A propeller hub locks by hand on this ring, which sits on a motor bell turning anticlockwise. Heights count from the motor's mounting face; angles are seen from above.

Bell: a 20 mm recess from 15.5 to 17 mm; two M1.6 threads at radius 4.3 mm, at 0 and 180 degrees, and 1.6 mm air holes at 60-degree steps between them; six air vents between radii 7.1 and 9.1 mm, centred every 60 degrees from 30 degrees and each spanning 34, to be kept open.

Hub: a 14.4 mm neck with three lugs, centred at 90, 210 and 330 degrees when locked. Each spans 34 degrees, lies at 17.8 to 18.7 mm and reaches 17.8 mm diameter, but its clockwise half only 16.2. The hub drops in, is pressed 1.4 mm below its locked height (its pin heads at 19.7 mm), turns and rises.

The motor shaft's 5 mm head fills the middle of the recess up to 16 mm. A 5 mm coil spring stands on it and stays in the ring. Torque is 0.1 N m, thrust 8 N. A clockwise hub must not enter. 1,000 a year.

Going anticlockwise, each third of the ring has a stop, a lip over the lug, a catch and a ward, and then the open gap.

The stop stands behind the lug, so driving torque holds the lock shut. The lug overlaps it by 0.7 x 0.9 mm. At 0.1 N m each lug takes 4.3 N, or 7 MPa. The lip takes thrust. The catch hangs 0.65 mm lower, so the lug has to be pressed down before it can turn back.

The ward, with a 16.5 mm bore, fills part of the entry. The lug's 16.2 mm half passes it. A clockwise hub has its full half there and lands on top.

Undercut lips would normally need slides in the mould. Three windows in the floor let the core reach them from below, and the same windows keep the bell's vents open. Glass-filled nylon suits the small, loaded edges, and moulding repeats them 1,000 times a year.

A 5.2 mm cup centres the spring, whose end coil is bonded in. The crown ends at 19.6 mm, 0.1 mm below the pressed hub's pin heads.

CAD program (CadQuery, mm):

```python
"""Coupling CCW. Each of the hub's lugs lies under a lip, between the stop that drives it and a catch that it must be pressed down to pass.
Beyond the catch a ward narrows half of the gap by which the lug comes in."""

import math
import cadquery as cq

Z_RIM = 17
Z_RECESS = 15.5
RECESS_D = 20
SHAFT_HEAD_D = 5
CAP_SCREW_R, CAP_SCREW_D = 4.3, 1.6
VENT_R = 8.1
VENT_W = 2
BREATHER_ANGLES, BREATHER_D = (60, 120, 240, 300), 1.6
Z_FLOOR = 16.4
Z_LIP = 18.7
Z_CROWN = 19.6
COUPLING_D, CROWN_D, COUPLING_BORE, LIP_BORE = 21.6, 20.4, 18.2, 14.8
WINDOW_BORE = 2 * VENT_R - VENT_W
LUG_ANGLES, LUG_ARC, LUG_PLAY = (90, 210, 330), 34, 2
STOP_ARC, CATCH_ARC, CATCH_H = 26, 18, 0.65
KEY_ARC = LUG_ARC / 2
WARD_BORE = 16.5
SPRING_D = SHAFT_HEAD_D
SPRING_CUP = SPRING_D + 0.2  # the end coil is bonded in it, and stays when the propeller is off


def polar(radius, angle):
    return radius * math.cos(math.radians(angle)), radius * math.sin(math.radians(angle))


def turned(*profile):
    """A solid of revolution about z from corners (diameter, z)."""
    return cq.Workplane("XZ").polyline([(d / 2, z) for d, z in profile]).close().revolve(360, (0, 0), (0, 1))


def sector(bore, outside, start, arc, bottom, top):
    """Part of a ring, from the angle start over arc."""
    return (
        cq.Workplane("XZ")
        .moveTo((bore + outside) / 4, (bottom + top) / 2)
        .rect((outside - bore) / 2, top - bottom)
        .revolve(arc, (0, 0), (0, 1))
        .rotate((0, 0, 0), (0, 0, 1), start)
    )


def lock_steps():
    """Round the coupling from one stop to the next, as (bore, start, arc, underside): stop, lip, catch and ward."""
    arcs = (STOP_ARC, LUG_ARC + LUG_PLAY, CATCH_ARC, KEY_ARC)
    steps = zip((LIP_BORE, LIP_BORE, LIP_BORE, WARD_BORE), arcs, (Z_FLOOR, Z_LIP, Z_LIP - CATCH_H, Z_LIP - CATCH_H))
    return [(bore, lug - LUG_ARC / 2 - STOP_ARC + sum(arcs[:k]), arc, z) for k, (bore, arc, z) in enumerate(steps) for lug in LUG_ANGLES]


coupling = turned((SPRING_CUP, Z_RECESS), (RECESS_D - 0.2, Z_RECESS), (RECESS_D - 0.2, Z_RIM), (COUPLING_D, Z_RIM), (COUPLING_D - 0.3, Z_LIP),
                  (CROWN_D, Z_CROWN), (COUPLING_BORE, Z_CROWN), (COUPLING_BORE, Z_FLOOR), (SPRING_CUP, Z_FLOOR))
for lug in LUG_ANGLES:  # the floor's windows vent the motor, and let the mould's core through to the lips
    coupling = coupling.cut(sector(WINDOW_BORE, COUPLING_BORE, lug - LUG_ARC / 2, 120 - STOP_ARC, Z_RECESS, Z_FLOOR))
for bore, start, arc, underside in lock_steps():
    coupling = coupling.union(sector(bore, COUPLING_BORE + 0.4, start, arc, underside, Z_CROWN))

floor = cq.Workplane("XY", origin=(0, 0, Z_RECESS))
screw_holes = floor.polarArray(CAP_SCREW_R, 0, 360, 2).circle(CAP_SCREW_D / 2 + 0.1).extrude(Z_FLOOR - Z_RECESS)
breathers = (
    cq.Workplane("XY", origin=(0, 0, Z_RECESS))
    .pushPoints([polar(CAP_SCREW_R, a) for a in BREATHER_ANGLES])
    .circle(BREATHER_D / 2)
    .extrude(Z_FLOOR - Z_RECESS)
)

result = coupling.cut(screw_holes).cut(breathers)
```
